- One of two uprights that carry the lifting arm of a 454 kg floor jack. 4,000 a year.
- Datum: main shaft centre; x rearward, z up, in mm.
- Main shaft: 22 mm bore at (0, 0). Lower shaft of the levelling links: 12 mm bore at (−10, −26).
- A spacer joins it to the frame rail over x 57 to 112, z −75 to −40. The rail's top is at z −40.
- Sideways there is 13 mm between the moving link and the spacer's face.
- A yoke leg swings below in the same plane. It reaches z −88 at x 65 and z −82 at x 97.
- Worst load, with the pump at relief pressure: 10.5 kN on the main bore, forward and 27° downward. The link shaft adds up to 3 kN.
- Workshop floor, oil and grit. The shop cuts and welds plate.

The shaft stands ahead of and above the weld, so the post is a cranked cantilever. I cut it by laser from 12 mm S355, which leaves 1 mm of the 13 mm space. Both bores are reamed in line with the other post's after welding.

The critical section is at the spacer's front edge. There the post is 46 mm deep, from z −86 to −40. The moment is about 855 N m on a section modulus of 12 × 46² / 6 = 4,230 mm³, so about 200 MPa. The link shaft's load and the direct pull can bring it to about 255 MPa, against 355 MPa yield.

The underside is level at z −86 as far as x 65, then rises to −75 at the tail, which keeps it 2 mm or more above the yoke leg. Round the main bore the outline has an 18 mm radius, which leaves 7 mm of metal; round the link bore it is 16 mm, which leaves 10 mm. A 6 mm radius eases the inside corner.

The model, in FreeCAD:

```python
"""Post, drawn flat: y here is the brief's z, and the thickness runs along z."""

import math
import FreeCAD as App
import Part
from FreeCAD import Vector

RAIL_TOP = 168
RAIL_Y = 59
POST_Y, POST_T, POST_BACK, POST_TOP, POST_TAIL, POST_LOW = 32, 12, 41, 18, 112, -86
SPACER = (55, 35, RAIL_Y - POST_Y - POST_T)  # length, height and thickness
PIVOT_Z = 208
MAIN_D = 22
LINK_D = 12
LINK_OFFSET = (-10, -26)


def tangent(a, ra, b, rb):
    """The ends of the line that touches the eyes at a and b, on the right going from a to b."""
    dx, dy = b[0] - a[0], b[1] - a[1]
    angle = math.atan2(dy, dx) + math.asin((ra - rb) / math.hypot(dx, dy)) - math.pi / 2
    x, y = math.cos(angle), math.sin(angle)
    return (a[0] + ra * x, a[1] + ra * y), (b[0] + rb * x, b[1] + rb * y)


def line(a, b):
    """The straight edge from a to b."""
    return Part.LineSegment(Vector(*a, 0), Vector(*b, 0)).toShape()


def arc(a, centre, b):
    """The shorter arc from a to b about centre."""
    start, middle, end = Vector(*a, 0), Vector(*centre, 0), Vector(*b, 0)
    radius = (start - middle).Length
    out = (start - middle) + (end - middle)
    return Part.Arc(start, middle + out * (radius / out.Length), end).toShape()


deck = RAIL_TOP - PIVOT_Z
heel = (25, POST_LOW + 30)
main_end, link_start = tangent((0, 0), POST_TOP, LINK_OFFSET, 16)
link_end, heel_start = tangent(LINK_OFFSET, 16, heel, 30)

outline = Part.Wire([
    line((POST_TAIL, deck), (POST_BACK + 6, deck)),
    arc((POST_BACK + 6, deck), (POST_BACK + 6, deck + 6), (POST_BACK, deck + 6)),
    line((POST_BACK, deck + 6), (POST_BACK, POST_TOP - 14)),
    arc((POST_BACK, POST_TOP - 14), (POST_BACK - 14, POST_TOP - 14), (POST_BACK - 14, POST_TOP)),
    line((POST_BACK - 14, POST_TOP), (0, POST_TOP)),
    arc((0, POST_TOP), (0, 0), main_end),
    line(main_end, link_start),
    arc(link_start, LINK_OFFSET, link_end),
    line(link_end, heel_start),
    arc(heel_start, heel, (heel[0], POST_LOW)),
    line((heel[0], POST_LOW), (65, POST_LOW)),
    line((65, POST_LOW), (POST_TAIL, deck - SPACER[1])),
    line((POST_TAIL, deck - SPACER[1]), (POST_TAIL, deck)),
])

post = Part.Face(outline).extrude(Vector(0, 0, POST_T))
post = post.cut(Part.makeCylinder(MAIN_D / 2, POST_T))
post = post.cut(Part.makeCylinder(LINK_D / 2, POST_T, Vector(*LINK_OFFSET, 0)))

result = post
Part.show(result)
```
